We need the suction-side disc of a closed pump impeller, 88 mm across to match its back plate. Its blade-side face is z = 0, with the inlet toward minus z.

Six blades, 0.8 mm thick, are welded to that face. Each has two tabs 3 mm long, centred at radius 38.5 (−50.1°) and radius 25.0 (−89.6°), repeating every 60°. The tabs lie along an arc of 30.4 mm radius whose centre is 17.5 mm off the axis at 0°.

The disc's inlet runs in a wear ring of 36.5 mm bore, between z = −9.5 and −4.5. A fixed cap over the ring has a 39 mm hole and its top at z = −3.2. In the first stage a 31 mm screw turns inside the inlet up to z = −1.25. Speed is 3,440 rpm in coolant, with up to 1.3 bar across the disc. 18,000 a year.

Disc and inlet neck come from one blank of 0.8 mm stainless 304, drawn in steps, so there is no weld where the neck has to run true.

The neck is 36 mm outside. That leaves 0.25 mm a side in the wear ring, which limits leakage back to the inlet without rubbing. It ends at z = −7.5, so it reaches 3 mm into the ring. Inside it measures 34.4 mm and clears the screw by 1.7 mm.

A 3 mm radius on the flow side turns the liquid from the neck into the blades, and it is easy to draw in this sheet. The disc's underside stays 2.4 mm above the fixed cap.

Twelve slots, 1.0 × 3.1 mm, take the blade tabs with 0.1 to 0.2 mm of play. They hold the blades in place for laser welding through the disc. I punch them after drawing, so that they keep their positions.

CAD program (build123d, mm):

```python
"""Impeller shroud."""

from build123d import *

SHEET = 0.8
IMPELLER_R = 44
NECK_R = 18
NECK_Z = 2
BACK_Z = 13
BLADE_H = 3.5
BLADES = 6
BLADE_ARC = (30, 17.5, 149, 97)
TAB_W, TABS = 3, (0.25, 0.75)  # tabs that locate a vane, and their places along it


def sheet(points, thickness, plane=Plane.XZ):
    """The section of a sheet that lies left of a line with rounded corners (u, v, radius)."""
    with BuildSketch() as sketch:
        with BuildLine():
            FilletPolyline(*[p[:2] for p in points], radius=[p[2] for p in points[1:-1]])
            offset(amount=thickness, side=Side.LEFT)
        make_face()
    return plane * sketch.face()


SHROUD_LINE = [(IMPELLER_R, 0), (NECK_R - SHEET, 0, 3), (NECK_R - SHEET, NECK_Z + BLADE_H - BACK_Z)]


def vane_places(arc, heights=(0,)):
    return [Rot(0, 0, k * 360 / BLADES) * Pos(arc[1], 0, z) * Rot(0, 0, arc[3] - arc[2]) for z in heights for k in range(BLADES)]


def tab_slots(arc):
    with BuildSketch() as slots:
        with Locations(*[place * Rot(0, 0, -along * arc[3]) * Pos(arc[0] + SHEET / 2, 0) for place in vane_places(arc) for along in TABS]):
            Rectangle(SHEET + 0.2, TAB_W + 0.1)
    return slots.sketch


with BuildPart() as shroud:
    revolve(sheet(SHROUD_LINE, SHEET), Axis.Z)
    extrude(tab_slots(BLADE_ARC), -SHEET, mode=Mode.SUBTRACT)

result = shroud.part
```
